Swinging link between a bin's fixed hinge bracket and its lid. Datum: the fixed axis; x outward, z up, lid shut.

- Fixed bracket: 193 mm wide, 8 mm rod at (0, 0).
- Lid's channel: 193 mm wide, 8 mm rod at (−37, 146).
- Two drive plates inside the link, each on the lid's rod and on an 8 mm bolt at (−88, 146) with a 3 mm long bush between.
- The drive pushes with up to 170 N at (−147, 300).
- The lid's edge is round, radius 314 about x = −312, from z = 61 to 127. It lies between the two rods' ends and must not be touched. As the link starts to swing out, the lid stays flat at first, so it turns by up to 4° on its rod against the link, with its lower edge toward the link's web.
- The link swings out by 95° and must then land on the fixed bracket with the spot that is at (36, 69) when shut.
- Outdoors; 1,000 a year.

Two rods must stay parallel while a push of 170 N, 334 mm from the fixed axis, turns the link with up to 57 Nm. One folded U does that better than two loose arms: its web ties the cheeks together. I cut and fold it from 3 mm galvanised DX51D.

The cheeks stand 194 mm apart inside, which leaves 0.5 mm on each side of both 193 mm brackets. The rod holes are 8.5 mm for 8 mm rods.

Each cheek is C-shaped, because the lid's edge lies between the two axes. The throat is cut to x = −5. At the cheeks the round lid ends at x = −13.4, so 8.4 mm is free while it is shut. When the lid turns by 4° on its rod, its lower edge, 85 mm below that rod, comes 5.9 mm nearer; 2.5 mm stays free.

The web stands outside the lid and leans inward by 15°. Its lower edge is at (36, 69), so it is also the open stop and needs no added piece. Two 7 mm square holes in the web are spare.

The part in CadQuery (millimetres):

```python
"""Hinge link, as it stands with the lid shut. x is measured from the bin's axis and z from the pad under the bin; the brief's datum, the fixed axis, is at HINGE."""

import math
import cadquery as cq

HEAVY_T = 3
HOLE_D, PIVOT_D = 9, 8.5
LID_Z = 4855
LID_R = 314
LID_SHOULDER = 22
LID_H = 66
HINGE = (312, 4728)
HINGE_W = 194
LINK_FOOT, LINK_L, LINK_LEAN = (348, 4797), 74, 15
CHANNEL_TO = 290
PLATE_BOLT_X = 224
PLATE_BOLT_Z = LID_Z + 19
UPPER_ROD_X = 275
ROD_GRIP = HINGE_W + 2 * HEAVY_T

PLATE_BOLTS = [(PLATE_BOLT_X, PLATE_BOLT_Z)]  # clamp the drive plates to the link, through the bushes
RODS = [HINGE, (UPPER_ROD_X, PLATE_BOLT_Z)]


def xz(place, x, z):
    p = place.toWorldCoords((x, 0, z))
    return p.x, p.z


def drill(spots, d):
    """Holes along y at spots (x, z), through both sides."""
    return cq.Workplane("XZ").pushPoints(spots).circle(d / 2).extrude(ROD_GRIP, both=True)


t, y, leg = HEAVY_T, ROD_GRIP / 2, 12
lean = math.radians(LINK_LEAN)
web = cq.Plane(
    origin=(LINK_FOOT[0], 0, LINK_FOOT[1]),
    xDir=(math.cos(lean), 0, math.sin(lean)),
    normal=(-math.sin(lean), 0, math.cos(lean)),
)
(x, z), tip, top, throat = HINGE, PLATE_BOLT_X - 15, PLATE_BOLT_Z + 15, LID_R - 7

# folded web, bent to the inside radius t
channel = (
    cq.Workplane(web)
    .moveTo(-leg, -y)
    .lineTo(-2 * t, -y)
    .tangentArcPoint((0, -y + 2 * t), relative=False)
    .lineTo(0, y - 2 * t)
    .tangentArcPoint((-2 * t, y), relative=False)
    .lineTo(-leg, y)
    .lineTo(-leg, y - t)
    .lineTo(-2 * t, y - t)
    .tangentArcPoint((-t, y - 2 * t), relative=False)
    .lineTo(-t, -y + 2 * t)
    .tangentArcPoint((-2 * t, -y + t), relative=False)
    .lineTo(-leg, -y + t)
    .close()
    .extrude(LINK_L)
)

# side flat with corners (x, z) or (x, z, radius)
corners = [
    xz(web, -leg, 0),
    xz(web, -leg, LINK_L),
    (CHANNEL_TO, top, 15),
    (tip, top, 8),
    (tip, LID_Z + 4, 8),
    (CHANNEL_TO - 5, LID_Z + 4, 10),
    (throat, LID_Z - LID_SHOULDER, 10),
    (throat, LID_Z - LID_H - 10),
    (x - 16, z - 15, 12),
    (x + 18, z - 15, 12),
]
plate = (
    cq.Workplane("XZ", origin=(0, y, 0))
    .polyline([c[:2] for c in corners])
    .close()
    .extrude(t)
)
for c in corners:
    if len(c) == 3:
        corner = cq.selectors.NearestToPointSelector((c[0], y - t / 2, c[1]))
        plate = plate.edges("|Y").edges(corner).fillet(c[2])

cord_holes = (
    cq.Workplane(web)
    .workplane(offset=LINK_L / 2)
    .pushPoints([(0, 35), (0, -35)])
    .box(4 * t, 7, 7)
)  # spare, for a cord kit

result = (
    channel
    .union(plate)
    .union(plate.mirror("XZ"))
    .cut(drill(PLATE_BOLTS, HOLE_D))
    .cut(drill(RODS, PIVOT_D))
    .cut(cord_holes)
)
```
